One housing serves both axes of a camera head: it holds a worm against its wheel. Datum: x along the worm from the wheel's axis, y from that axis toward the worm, depth from the flat mounting face; all in mm.

The worm's axis is at y 38, depth 20. The worm is 18 across and reaches from x -11 to 19; the wheel is 63 across and 10 wide. Two 626 bearings (6 x 19 x 6) have their outer faces at x ±29, with a 0.5 shim beyond the one at -29. Shaft and bearings go in from +x, where a motor plate then closes the end at x 29, on M4 screws at y 30 and 46, depth 35. M4 countersunk screws at x ±24.5, y 47 hold the box to its seat. A motor lies beyond depth 58.

The worm pushes with 500 N, either way. 600 a year, in a dry space.

What matters here is that both bearings share one line, parallel to the mounting face and 20 mm from it. So I mill the box from one block of 6061 and bore both seats in a single pass from the open end. At 600 a year that needs no casting die.

The block is 26 mm wide, which leaves 3.5 mm beside the 19 mm seats, and 40 mm deep, clear of the motor. A slot 40 mm wide takes the worm and lets the wheel in from the side. The bridge above it is 10 mm thick and clears the worm by 1 mm.

At the far end the bore stops at a lip 2 mm thick, with a 14 mm hole, so a bearing can be pushed out again. The 500 N shears it with 500 / (π × 19 × 2) = 4 MPa. The other way, the motor plate takes the push. The mounting threads are 9 mm deep and stay clear of the bore.

The part in build123d (millimetres):

```python
"""Worm box."""

from build123d import *

SEAT = -0.02
WORM_MODULE = 1
WORM_TEETH = 60
WORM_PITCH_D = 16
WORM_Y, WORM_Z = (WORM_MODULE * WORM_TEETH + WORM_PITCH_D) / 2, -20
WORM_BEARING = (6, 19, 6)
WORM_SPAN = 23
WORM_SHIM = (19, 13, 0.5)
BOX_GAP = 20
BOX_LIP = 2.5
BOX_W = 26
BOX_H = 40
BOX_BASE = 10
BOX_END = WORM_SPAN + WORM_BEARING[2]
BOX_SCREWS, PLATE_SCREWS = [(-24.5, WORM_Y + 9), (24.5, WORM_Y + 9)], [(WORM_Y - 8, -35), (WORM_Y + 8, -35)]
PITCH = {3: 0.5, 4: 0.7, 5: 0.8, 6: 1.0, 8: 1.25, 10: 1.5, 12: 1.5, 25: 1.5}


def outline(points, radius=0, plane=Plane.XY):
    """A sketch of straight lines with rounded corners."""
    turn = sum(a[0] * b[1] - a[1] * b[0] for a, b in zip(points, [*points[1:], points[0]]))
    with BuildSketch(plane) as sketch:
        Polygon(*(points if turn > 0 else points[::-1]), align=None)
        if radius:
            fillet(sketch.vertices(), radius)
    return sketch.sketch


def rectangle(u0, u1, v0, v1, radius=0, plane=Plane.XY):
    return outline([(u0, v0), (u1, v0), (u1, v1), (u0, v1)], radius, plane)


def block(x0, x1, y0, y1, z0, z1, radius=0, mode=Mode.ADD):
    extrude(rectangle(x0, x1, y0, y1, radius, Plane.XY.offset(z0)), z1 - z0, mode=mode)


def holes(plane, spots, d, depth):
    """Holes that go in behind the plane."""
    with Locations(plane), Locations(*spots):
        Cylinder(d / 2, depth, align=(Align.CENTER, Align.CENTER, Align.MAX), mode=Mode.SUBTRACT)


def tapped(plane, spots, size, depth):
    """Blind threads, drilled three pitches deeper."""
    holes(plane, spots, size, depth)
    holes(plane, spots, round(size - PITCH[size] + 0.01, 1), depth + 3 * PITCH[size])


def top(z):
    return Plane.XY.offset(z)


MOTOR_SEAT = Plane.YZ.offset(BOX_END)

with BuildPart() as box:
    block(-BOX_END - BOX_LIP, BOX_END, WORM_Y - BOX_W / 2, WORM_Y + BOX_W / 2, -BOX_H, 0)
    block(-BOX_GAP, BOX_GAP, 0, 2 * WORM_Y, -BOX_H, -BOX_BASE, mode=Mode.SUBTRACT)
    holes(MOTOR_SEAT, [(WORM_Y, WORM_Z)], WORM_BEARING[1] + SEAT / 2, 2 * BOX_END + WORM_SHIM[2])
    holes(MOTOR_SEAT, [(WORM_Y, WORM_Z)], 14, 2 * BOX_END + BOX_LIP)
    tapped(top(0), BOX_SCREWS, 4, 9)
    holes(MOTOR_SEAT, PLATE_SCREWS, 4, BOX_END - BOX_GAP)

result = box.part
```
